The cutter of our engraving mill needs a foot round it that slides on the work and so sets the depth. Heights are above the cutter's tip, on the spindle's axis.

The foot's underside must be adjustable by hand from 0.2 to 2.2 mm above the tip, at 1 mm a turn. The fixed sleeve above has a male thread M27 x 1 from 42 to 56. A lock ring, 4 mm thick, runs on the same thread above your part, under a plate at 58.

Inside turn a collet nut, 19 mm across, from 16 to 28, and a collar, 21 mm across, from 39 to 41. The part has to come off downward past both. The cutter's shank is 3.175 mm.

A probe limits the radius to 17 mm above height 25. The head presses the foot on brass, aluminium or plastic with up to 29 N while it moves. Chips must get out. 300 a year.

It rubs on metal and is handled at every cutter change, so I turn it from 303 stainless. It is 50.8 mm long.

The 21 mm collar sets the bore at 22 mm, with a 25 mm barrel round it. The top widens to 31 mm for the fingers and for the wall round the M27 thread. That thread is 12 mm long, and 9 mm of it are engaged at the shallowest setting. With the top at 51 mm the lock ring still has room to rise 2 mm.

Below, a cone narrows to a 9 mm foot with a 4 mm mouth, 0.4 mm clear of the shank. With sharp edges its ring of about 51 mm² would press with only 29 / 51 = 0.6 MPa, but they would score brass and plastic. So the outer and inner edges have a 0.3 mm radius, polished together with the face. That leaves about 42 mm², and 29 / 42 = 0.7 MPa.

Chips leave by a 6 mm hole straight across, 5 mm above the tip. It is drilled from a 7 mm spot face, because a drill would wander on the cone.

CAD program (build123d, mm):

```python
"""Depth nose. Rides on the work, so the floating head cuts as deep as the cutter stands out: 1 mm a turn. Chips leave by the cross hole. It comes off for cutting out. z = 0 lies 94 mm above the cutter's tip."""

from build123d import *

LEAD_IN = 0.5
FRONT = (-1, 0, 0)
UP = (0, 0, 1)
TIP_Z = -94
FINE_D = 27
FINE_CORE = 25.9
RIDER_D = 31
RIDER_TOP = -43
RIDER_THREAD_L = 12
RIDER_CORE_L = 15
RIDER_GRIP_L = 17
RIDER_BARREL, RIDER_BORE, RIDER_KNEE_Z, RIDER_FOOT, RIDER_MOUTH, RIDER_WINDOW = 25, 22, -81, 9, 4, (6, -89)
RIDER_SPOT_D, RIDER_SPOT_U = 7, -5.2  # spot face in the cone, on which the chip hole's drill starts square
RIDER_EDGE_R = 0.3  # on both rims of the foot, polished together with its face, so that they don't score the work
CUT_DEPTH = 0.2


def at(point, normal=UP):
    """A place whose z axis points out of the work along normal."""
    return Location(Plane(point, z_dir=normal))


def on(normal, points):
    return Locations(*[at(p, normal) for p in points])


def drill(d, depth):
    Cylinder(d / 2, depth, align=(Align.CENTER, Align.CENTER, Align.MAX), mode=Mode.SUBTRACT)


def outline(corners, plane=Plane.XY):
    """A sketch through corners (x, y) or (x, y, radius)."""
    turn = sum(a[0] * b[1] - a[1] * b[0] for a, b in zip(corners, corners[1:] + corners[:1]))
    with BuildSketch(plane) as sketch:
        Polygon(*[c[:2] for c in corners[:: 1 if turn > 0 else -1]], align=None)
        for x, y, radius in (c for c in corners if len(c) > 2):
            fillet(sketch.vertices().sort_by_distance((x, y, 0))[0], radius)
    return sketch.sketch


def turned(profile):
    """Revolves corners (diameter, z) about z."""
    revolve(outline([(d / 2, z) for d, z in profile], Plane.XZ), Axis.Z)


def rider_profile():
    """Outside of the depth nose, from its foot up: cone, barrel, knurled grip."""
    foot, grip = TIP_Z + CUT_DEPTH, RIDER_TOP - RIDER_GRIP_L
    return [(RIDER_FOOT, foot), (RIDER_BARREL, RIDER_KNEE_Z), (RIDER_BARREL, grip - 3), (RIDER_D, grip), (RIDER_D, RIDER_TOP - LEAD_IN), (RIDER_D - 2 * LEAD_IN, RIDER_TOP)]


thread, core = RIDER_TOP - RIDER_THREAD_L, RIDER_TOP - RIDER_CORE_L
with BuildPart() as nose:
    turned(rider_profile() + [(FINE_D, RIDER_TOP), (FINE_D, thread), (FINE_CORE, thread), (FINE_CORE, core), (RIDER_BORE, core), (RIDER_BORE, RIDER_KNEE_Z),
                              (RIDER_MOUTH, RIDER_KNEE_Z - 0.3 * (RIDER_BORE - RIDER_MOUTH)), (RIDER_MOUTH, TIP_Z + CUT_DEPTH)])
    fillet(nose.edges().filter_by(GeomType.CIRCLE).group_by(Axis.Z)[0], RIDER_EDGE_R)
    with on(FRONT, [(-RIDER_D / 2, 0, RIDER_WINDOW[1])]):
        drill(RIDER_SPOT_D, RIDER_D / 2 + RIDER_SPOT_U)
        drill(RIDER_WINDOW[0], RIDER_D)

result = nose.part
```
